The conservator is a level drum above the transformer that takes up the oil's swelling. Its round wall is made in two lengths; this is the longer one. Measure from its front end.

At 0 it meets a flange ring, 535 outside and 444 inside. At 967 it meets the other length, 460 outside, and both joints must hold oil. An upright pipe of 60.3 mm enters from straight below at 727. A curved pad, made to a radius of 230, carries the drum from below between 322 and 422. A lifting lug stands on the crown between 264 and 310.

The drum breathes to the open air, so a full drum presses only with its own oil, 4 kPa at the bottom. Full, it weighs about 3.3 kN by estimate; the pad and the lug each take half of that. Expect sun, rain and -10 to 40 °C. 200 a year.

This is a plain cylinder with one port, 460 outside and 967 long. I cut a flat blank of 1433 x 967 from 4 mm S235, roll it and weld it along the seam. It can be rolled to the 460 mm that the curved pad and the second length ask for, and 200 a year need no tooling.

Pressure doesn't set the wall: 0.004 × 228 / 4 = 0.2 MPa. With 4 mm, the inside is 452, so the flange ring's 444 bore stands 4 mm further in. The shell's end then rests on the ring's face with a ledge on both sides for welding.

The port is 60.7, which gives the pipe 0.4 mm of play for its weld. It is cut while the blank is flat, so nobody has to hole a curved wall. Rolling narrows it at the inner face: a round 60.7 would close to 60.0 there, too tight for the pipe. So the flat blank gets an oval, 61.4 round the drum and 60.7 along it. It lies underneath, and its edge stays about 210 mm from the joint with the other length and 275 mm from the pad, so the welds don't crowd each other.

The part in OpenSCAD (millimetres):

```openscad
// Long drum shell. It stands on its front end at z = 0; the drum's underside is at -y.

$fn = 96;

eps = 0.1;
WELD_PLAY = 0.4;  // of a hole round what is welded into it
DRUM_D = 460;
DRUM_L = 1500;
DRUM_T = 4;
DRUM_SEAM_Y = 240;
END_PLATE_T = 8;
DRUM_FLANGE_T = 15;
SHELL_FROM = -DRUM_L / 2 + END_PLATE_T + DRUM_FLANGE_T;
DRUM_PIPE_D = 60.3;
LONG_SHELL_PORTS = [[0, DRUM_PIPE_D + WELD_PLAY]];  // [place along the drum from the whole drum's middle, diameter]

module ring(outside, bore, h) {
    difference() {
        cylinder(d = outside, h = h, $fn = 360);
        translate([0, 0, -eps])
            cylinder(d = bore, h = h + 2 * eps, $fn = 360);
    }
}

start = SHELL_FROM;
end = DRUM_SEAM_Y;
ports = LONG_SHELL_PORTS;

difference() {
    ring(DRUM_D, DRUM_D - 2 * DRUM_T, end - start);
    for (port = ports)
        translate([0, 0, port[0] - start])
            rotate([90, 0, 0])
                cylinder(d = port[1], h = DRUM_D);
}
```
